The middle section of a splash-proof servo's body, clamped between two plastic covers 21.2 mm apart, houses the motor and electronics and carries off 2.8 W of motor heat; 100,000 are needed a year. From the middle of its lower face, with z up: a 16 mm motor stands at x 9.6 with its upper face at z 17.7; a gear plate, 17.1 wide and reaching from x -18.75 to 18.15, rests at z 17.7 and presses down with 100 N; a 9.5 mm square potentiometer, 16.2 across its ears in y, comes up from below at x -10.1; and a board 18.6 x 16.8 lies at x -9, z 2.5 to 3.5; posts of the lower cover, some of them under the board, bear at x ±18.65 and y ±8.6. Four 2 mm screws pass at ±17.6, ±7.5, two M1.6 screws from above end at x -3.5, y ±8, z 14.5, and the body must pass a 41 x 20.5 mm opening. A 0.5 mm gasket cord in each cover seals on the body's upper and lower faces, along x ±19.5 and y ±9.4.

Heat and straight-through voids point to an aluminium extrusion, sawn a little over length, milled at both ends to 21.2 mm and anodised. The outside is 40 x 20 mm, with end walls of 1.2 and side walls of 1.6 mm.

The motor's seat is extruded 0.25 mm a side under size and bored to 16.1 mm, which leaves 0.05 mm round the can for heat-conducting silicone. It wraps about three quarters of the can and opens toward the near end, into a void that also passes two of the screws. At the other end the screws run in 2.4 mm channels with open mouths, so the die needs no free-standing needles.

A pocket 17.2 mm wide and 3.5 mm deep forms the ledge for the gear plate. One from below, 17.5 mm wide, takes the board and the posts under it. Both have 0.2 mm lead-ins. The two M1.6 ports are clear down to the ledge and threaded for 4 mm below it, of which the screws use 3.2 mm, two diameters.

The part in FreeCAD (millimetres):

```python
"""Middle case."""

import math
import FreeCAD as App
import Part
from FreeCAD import Vector


def pitch_r(module, count):
    return module * count / 2


MOTOR_PINION, WHEEL_1 = (0.3, 10), (0.3, 48)  # the gears' pitch radii place the motor
PINION_3, OUTPUT_WHEEL = (0.4, 13), (0.4, 42)
OUTPUT_X = -10.1
LONG_PIN_X = OUTPUT_X + pitch_r(*OUTPUT_WHEEL) + pitch_r(*PINION_3)
MOTOR_X = LONG_PIN_X + pitch_r(*WHEEL_1) + pitch_r(*MOTOR_PINION)
LEAD_IN = 0.3
SMALL_LEAD_IN = 0.2
PROFILE_PLAY = 0.15
BOTTOM_H = 5.7
MIDDLE_L, MIDDLE_W, MIDDLE_H = 40, 20, 21.2
CORNER_R = 1.5
SCREW_X, SCREW_Y = 17.6, 7.5
TOP_SCREW_X, TOP_SCREW_Y = -3.5, 8
TOP_SCREWS = [(TOP_SCREW_X, j * TOP_SCREW_Y) for j in (-1, 1)]
TOP_SCREW = (1.6, 18, 2.8, 0.8)
M1_6_CLEAR_D = 1.7
PLATE_Z = -3.5
END_WALL, SIDE_WALL = 1.2, 1.6
SEAT_D, SEAT_STOCK, SEAT_WALL, SEAT_END_X = 16.1, 0.25, 1.2, 15.3  # bored for the motor, which is bonded in with heat-conducting silicone
CHANNEL_D, CHANNEL_MOUTH, CHANNEL_WALL, PORT_R, PROFILE_R = 2.4, 1.6, 1.2, 1.8, 0.4
VOID_L, VOID_W = MIDDLE_L - 2 * END_WALL, MIDDLE_W - 2 * SIDE_WALL
POCKET_R, PLATE_POCKET_W, BOARD_POCKET_W, BOARD_POCKET_X = 1.6, 17.2, 17.5, 0.75
PLATE_POCKET = (-VOID_L / 2, VOID_L / 2, PLATE_POCKET_W, POCKET_R)
BOARD_POCKET = (-VOID_L / 2, BOARD_POCKET_X, BOARD_POCKET_W, POCKET_R)
PORT_THREAD_DEPTH, PORT_DRILL, PORT_DRILL_DEPTH = 7.5, 1.25, 8.5  # depths from the upper face
BOARD_T = 1
BOARD_Z = 8.2  # from the base of the lower cover, which is BOTTOM_H high
BOARD_POCKET_DEPTH = BOARD_Z + BOARD_T + PROFILE_PLAY - BOTTOM_H


def pad(x0, x1, width, radius, z=0):
    """A rectangle with round corners from x0 to x1, at height z."""
    y = width / 2 - radius
    centres = [(x1 - radius, y), (x0 + radius, y), (x0 + radius, -y), (x1 - radius, -y)]
    arcs = [Part.makeCircle(radius, Vector(cx, cy, z), Vector(0, 0, 1), 90 * i, 90 * (i + 1))
            for i, (cx, cy) in enumerate(centres)]
    edges = []
    for a, b in zip(arcs, arcs[1:] + arcs[:1]):
        edges += [a, Part.makeLine(a.valueAt(a.LastParameter), b.valueAt(b.FirstParameter))]
    return Part.Wire(edges)


def block(wire, height):
    return Part.Face(wire).extrude(Vector(0, 0, height))


def mouth(x0, x1, width, radius, z, z_wide):
    """A lead-in that widens at 45 degrees from z to z_wide."""
    d = abs(z_wide - z)
    return Part.makeLoft([pad(x0, x1, width, radius, z),
                          pad(x0 - d, x1 + d, width + 2 * d, radius + d, z_wide)], True, True)


def round_corners(solid, corners):
    """Fillets the upright edges that stand on the given points."""
    middles = [p + Vector(0, 0, MIDDLE_H / 2) for p in corners]
    edges = [e for e in solid.Edges if any(e.CenterOfMass.distanceToPoint(m) < 1e-3 for m in middles)]
    return solid.makeFillet(PROFILE_R, edges)


def electronics_room():
    """The room for the electronics, with a cable channel in each of its end corners."""
    wall = VOID_W / 2
    seat_r = SEAT_D / 2 + SEAT_WALL
    channel_r = CHANNEL_D / 2
    lobe_r = channel_r + CHANNEL_WALL
    tip_x = MOTOR_X - math.sqrt(seat_r ** 2 - wall ** 2)
    port_x = math.sqrt(PORT_R ** 2 - (wall - TOP_SCREW_Y) ** 2)
    # half the angle that the mouth takes up on the lobe and on the channel
    lobe_a = math.degrees(math.asin(CHANNEL_MOUTH / 2 / lobe_r))
    channel_a = math.degrees(math.asin(CHANNEL_MOUTH / 2 / channel_r))

    sides = []  # each runs from the motor's seat to the end wall
    corners = []
    for j in (1, -1):
        def around(radius, angle):
            a = math.radians(angle)
            return Vector(-SCREW_X + radius * math.cos(a), j * (SCREW_Y + radius * math.sin(a)), 0)

        tip = Vector(tip_x, j * wall, 0)
        port_0 = Vector(TOP_SCREW_X + port_x, j * wall, 0)
        port_1 = Vector(TOP_SCREW_X - port_x, j * wall, 0)
        side = Vector(-SCREW_X + lobe_r, j * wall, 0)
        end = Vector(-VOID_L / 2, j * (SCREW_Y - lobe_r), 0)
        lobe_0, lobe_1 = around(lobe_r, -45 + lobe_a), around(lobe_r, -45 - lobe_a)
        channel_0, channel_1 = around(channel_r, -45 + channel_a), around(channel_r, -45 - channel_a)
        sides.append([
            Part.makeLine(tip, port_0),
            Part.Arc(port_0, Vector(TOP_SCREW_X, j * (TOP_SCREW_Y - PORT_R), 0), port_1).toShape(),
            Part.makeLine(port_1, side),
            Part.makeLine(side, around(lobe_r, 0)),
            Part.Arc(around(lobe_r, 0), around(lobe_r, (-45 + lobe_a) / 2), lobe_0).toShape(),
            Part.makeLine(lobe_0, channel_0),
            Part.Arc(channel_0, around(channel_r, 135), channel_1).toShape(),
            Part.makeLine(channel_1, lobe_1),
            Part.Arc(lobe_1, around(lobe_r, (-135 - lobe_a) / 2), around(lobe_r, -90)).toShape(),
            Part.makeLine(around(lobe_r, -90), end),
        ])
        corners += [tip, port_0, port_1, side, end, lobe_0, lobe_1, channel_0, channel_1]

    end_wall = Part.makeLine(Vector(-VOID_L / 2, SCREW_Y - lobe_r, 0), Vector(-VOID_L / 2, lobe_r - SCREW_Y, 0))
    seat_wall = Part.Arc(Vector(tip_x, -wall, 0), Vector(MOTOR_X - seat_r, 0, 0), Vector(tip_x, wall, 0)).toShape()
    outline = Part.Wire(sides[0] + [end_wall] + sides[1][::-1] + [seat_wall])
    return round_corners(block(outline, MIDDLE_H), corners)


def motor_room():
    """The inside of the C-shaped seat that takes the motor's heat, and the gap at its open end."""
    radius = SEAT_D / 2 - SEAT_STOCK
    room = Part.makeCylinder(radius, MIDDLE_H, Vector(MOTOR_X, 0, 0))
    gap = block(pad(SEAT_END_X, VOID_L / 2, 2 * SCREW_Y + CHANNEL_D, CHANNEL_D / 2), MIDDLE_H)
    room = room.fuse(gap).removeSplitter()
    y = math.sqrt(radius ** 2 - (SEAT_END_X - MOTOR_X) ** 2)
    return round_corners(room, [Vector(SEAT_END_X, j * y, 0) for j in (-1, 1)])


case = block(pad(-MIDDLE_L / 2, MIDDLE_L / 2, MIDDLE_W, CORNER_R), MIDDLE_H)
case = case.cut(electronics_room()).cut(motor_room())

# pockets for the gear plate and the board, each with a lead-in, the motor's seat, and ports for the top screws
case = case.cut(block(pad(*PLATE_POCKET, MIDDLE_H + PLATE_Z), -PLATE_Z))
case = case.cut(block(pad(*BOARD_POCKET), BOARD_POCKET_DEPTH)).removeSplitter()
case = case.cut(mouth(*PLATE_POCKET, MIDDLE_H - SMALL_LEAD_IN, MIDDLE_H))
case = case.cut(mouth(*BOARD_POCKET, SMALL_LEAD_IN, 0))

seat_top = MIDDLE_H + PLATE_Z
case = case.cut(Part.makeCylinder(SEAT_D / 2, seat_top, Vector(MOTOR_X, 0, 0)))
case = case.cut(Part.makeCone(SEAT_D / 2, SEAT_D / 2 + LEAD_IN, LEAD_IN, Vector(MOTOR_X, 0, seat_top - LEAD_IN)))

for x, y in TOP_SCREWS:
    for d, depth in ((M1_6_CLEAR_D, -PLATE_Z), (TOP_SCREW[0], PORT_THREAD_DEPTH), (PORT_DRILL, PORT_DRILL_DEPTH)):
        case = case.cut(Part.makeCylinder(d / 2, depth, Vector(x, y, MIDDLE_H - depth)))

result = case.removeSplitter()
Part.show(result)
```
